The rear wall of a truck's control box carries its electronics and hangs the box, up to 15 kg, on two posts. The origin is the box's middle, x to the right, z up.

- The box's side wall is 610 by 245 outside, corner radius 30.
- Posts are 30 wide at x ±290, with M6 threads at z −80 and 141. Leads enter through 20 mm holes at (±290, 79) and (290, −50).
- Units take M3 screws at x −185: z −106, −50, −25, 101; x ±42: −8, 98; x 10: −106, −50.
- A radio on the outside takes M3 at (−93, 45) and (143, 45). Its lead needs a 14 mm hole at (95, −40).
- A circuit board stands on four pressed-in 4.2 mm standoffs at (185 ± 55, 10 ± 40).
- Dry indoor use, 120 a year.

The units all fasten to this one sheet, so its thickness follows from the smallest thread. In 3 mm of S235 an M3 screw has six turns, which is enough for units of a kilogram or two, and no nuts are needed behind. The sheet is laser-cut, then tapped, and reamed for the standoffs.

The outline follows the side wall, 610 by 245 with 30 mm corners at the bottom. The posts' upper threads lie at z 141, which is 18.5 above the box. So the sheet grows two ears there, 30 wide like the posts and 34 high. Their screws can be reached from outside, while the lower pair sits inside under the lid. All four holes are 6.6 mm.

The three 20 mm holes line up with those in the posts, so leads pass straight from post to box. The back is welded to the side wall and powder coated with it. The twelve M3 threads and the four standoff holes are plugged for the coating, as 0.06 to 0.1 mm of powder on their walls would choke them.

The model, in CadQuery:

```python
"""Box back, drawn flat: the brief's z runs along y here, and the thickness along z, from the posts' side into the box."""

import cadquery as cq

SIDES = (1, -1)
CLEAR = {3: 3.4, 4: 4.5, 5: 5.5, 6: 6.6, 8: 9, 10: 11, 12: 13.5, 16: 17.5, 20: 22}
POST_W = 30
UPPER_POST_X = 290
GANTRY_T = 3
BOX_W = 610
BOX_H = 245
BOX_R = 30
BOX_SCREWS, BOX_WAY, LOW_BOX_WAY = [(s * UPPER_POST_X, z) for s in SIDES for z in (-80, 141)], 79, -50  # from the box's middle
BOX_WAYS = [(UPPER_POST_X, BOX_WAY), (-UPPER_POST_X, BOX_WAY), (UPPER_POST_X, LOW_BOX_WAY)]  # one for each trunk, and one for the roof's leads
BOX_UNITS = {  # x, z from the box's middle, width, height, depth
    "Navigation computer": (-185, 38, 170, 140, 55),
    "Safety controller": (-42, 45, 90, 120, 75),
    "Network switch": (42, 45, 46, 120, 70),
    "DC converter": (-185, -78, 110, 70, 35),
    "Key relay": (10, -78, 44, 70, 30),
}
BOARD_AT = (185, 10)
BOARD_HOLES = [(u, v) for u in (-55, 55) for v in (-40, 40)]
RADIO_AT = (25, 45)
RADIO_EARS = [(-118, 0), (118, 0)]
RADIO_WAY = (95, -40)


def ears(unit):
    """Where the two screws of a panel unit lie; a long, low one hangs from its upper corners."""
    x, z, width, height, _ = unit
    return [(x - s * (width / 2 - 35), z + height / 2 - 7) if width > 2 * height else (x, z - s * (height / 2 - 7)) for s in SIDES]


def make_box_back():
    x, z, ear = BOX_W / 2, BOX_H / 2, UPPER_POST_X - POST_W / 2
    return (
        cq.Workplane("XY")
        .polyline([(x, -z), (x, z + 34), (ear, z + 34), (ear, z), (-ear, z), (-ear, z + 34), (-x, z + 34), (-x, -z)])
        .close()
        .extrude(GANTRY_T)
        .edges("|Z and <Y")
        .fillet(BOX_R)
        .edges("|Z and >Y")
        .fillet(4)
        .faces(">Z")
        .workplane(origin=(0, 0, 0))
        .pushPoints(BOX_SCREWS)
        .hole(CLEAR[6])
        .pushPoints(BOX_WAYS)
        .hole(20)
        .pushPoints([RADIO_WAY])
        .hole(14)
        .pushPoints([spot for unit in BOX_UNITS.values() for spot in ears(unit)])
        .hole(3)
        .pushPoints([(RADIO_AT[0] + u, RADIO_AT[1] + v) for u, v in RADIO_EARS])
        .hole(3)
        .pushPoints([(BOARD_AT[0] + u, BOARD_AT[1] + v) for u, v in BOARD_HOLES])
        .hole(4.2)
    )


result = make_box_back()
```
